Between a robot's tool flange and the long backplate of a deposition head we need a piece that joins the two hole patterns. Behind it is a round spacer, 120 mm across, whose face centre is the datum: a 63 mm spigot stands 5 mm out of it, six M8 screws, evenly spaced on a 100 mm circle with two of them level with the centre, pass through it into the flange, and an 8 mm pin sticks out 11 mm at 50 mm above centre. In front lies the flat backplate, 120 mm wide, with M8 clearance holes 47 mm either side of centre at 90 mm above and 42 mm below, so nothing may stand proud there. Everything on the flange may weigh 60 kg with its centre 150 mm out and 180 mm off the axis, and we make 1,500 a year.

The standing load is at most 60 × 9.81 × √(0.15² + 0.18²) = 138 N m. Doubled for braking and spread over backplate screws 94 mm apart, it is about 1.5 kN a screw. Weight on the wrist matters more than strength, so this is a plate of 6061-T6, milled, at about 0.8 kg.

It is 18 mm thick: 9 mm under the flange screws' heads, and 9 mm to sink them so that the backplate lies flat. That also gives the four backplate screws full-depth M8 threads.

The outline is 120 mm wide like the backplate. It runs from 64 mm below to 108 mm above centre, to leave metal round the upper pair of threads. A 63 mm bore goes right through and centres the plate on the spigot, and a reamed 8 mm hole takes the pin, which sets the angle.

The model, in FreeCAD:

```python
"""Tool adapter. Z = 0 is the robot's flange face; the datum, the centre of the spacer's face, is at Z = 18. Y points up, and Z forward to the backplate."""

import math
import FreeCAD as App
import Part
from FreeCAD import Vector


def polar(r, angle):
    return r * math.cos(math.radians(angle)), r * math.sin(math.radians(angle))


def ring(circle, count, first=0):
    """Evenly spaced places on a pitch circle."""
    return tuple(polar(circle / 2, first + 360 * k / count) for k in range(count))


def rod(d, start, end, x=0, y=0):
    return Part.makeCylinder(d / 2, end - start, Vector(x, y, start))


LEAD = 0.8
CLEAR = {3: 3.4, 4: 4.5, 5: 5.5, 6: 6.6, 8: 9, 10: 11, 12: 13.5, 16: 17.5}
HEAD = {3: (5.5, 2.5), 4: (7, 3), 5: (8.5, 4), 6: (10, 5), 8: (13, 6), 10: (16, 8), 12: (18, 10), 16: (24, 14)}  # ISO 4762: diameter, socket

TOOL_BOLTS, TOOL_PIN = ring(100, 6), (0, 50)
TOOL_Y = 60
ADAPTER_X = 18
BACK_X = 36
BACK_BOLTS = ((47, 90), (-47, 90), (47, -42), (-47, -42))

start = ADAPTER_X
end = BACK_X
below = start - 1

height = 172
part = Part.makeBox(2 * TOOL_Y, height, end - start, Vector(-TOOL_Y, 22 - height / 2, start))
part = part.makeFillet(4, [e for e in part.Edges if e.BoundBox.ZLength > 1])

# pilot
r = 63 / 2
cuts = [rod(2 * r, below, end - LEAD),
        Part.makeCone(r, r + LEAD, LEAD, Vector(0, 0, end - LEAD))]

# flange screws
seat = end - 9
for x, y in TOOL_BOLTS:
    cuts.append(rod(CLEAR[8], below, seat, x, y))
    cuts.append(rod(HEAD[8][0] + 2, seat, end, x, y))

# pin hole
cuts.append(rod(8, below, end, *TOOL_PIN))

# backplate screws
for x, y in BACK_BOLTS:
    cuts.append(rod(8, below, end, x, y))

result = part.cut(cuts).removeSplitter()
Part.show(result)
```
